A wooden case is held down on a welded stand of 18 mm square stainless tube. This part sits inside each top corner of the stand and takes one bolt from below.

- Datum: the corner where the inner faces of the two rails meet at 90°. A weld bead runs down that corner.
- The case has an M6 thread in its underside, 45 mm from each rail's inner face.
- The case lies flat on the rails, so nothing may stand above them.
- Along the front rail, a 20 mm wide, 3 mm thick bar starts 100 mm from the corner, its top level with the rails. The part must meet its end and be joined to it.
- Load: 75 N down from the case's floor, 25 N sideways.
- Welding will pull the frame slightly out of true.
- 600 a year, indoors.

A flat gusset does the job: 3 mm stainless 304, laser cut, welded to both rails with its top level with theirs. It runs 100 mm along each rail, so it meets the bar, and its 12 mm wide ends give the joining weld an edge to land on. The slanted free edge drops metal that carries little.

Taking only a 20 mm wide strip across the corner at the bolt, 127 mm long, 75 N gives 2.4 Nm and about 130 MPa beside the bolt hole. The real plate is wider and stiffer.

The inner corner is clipped by 6 mm to clear the weld bead. The bolt hole is 7.5 mm for an M6 bolt and sits 45 mm from both rails. It is drilled in a jig after welding, so it follows the case's threads and not the distorted frame.

The part in CadQuery (millimetres):

```python
"""Tab."""

import cadquery as cq

TAB, TAB_T, TAB_CLIP, TAB_END = 100, 3, 6, 12  # corner tabs for the case, welded from below
TAB_HOLE, BOLT_IN = 7.5, 45  # for M6, jig-drilled after welding; from the rails' inner faces
TAB_OUTLINE = [(TAB_CLIP, 0), (TAB, 0), (TAB, TAB_END), (TAB_END, TAB), (0, TAB), (0, TAB_CLIP)]

tab = (
    cq.Workplane("XY")
    .polyline(TAB_OUTLINE)
    .close()
    .moveTo(BOLT_IN, BOLT_IN)
    .circle(TAB_HOLE / 2)
    .extrude(TAB_T)
)

result = tab
```
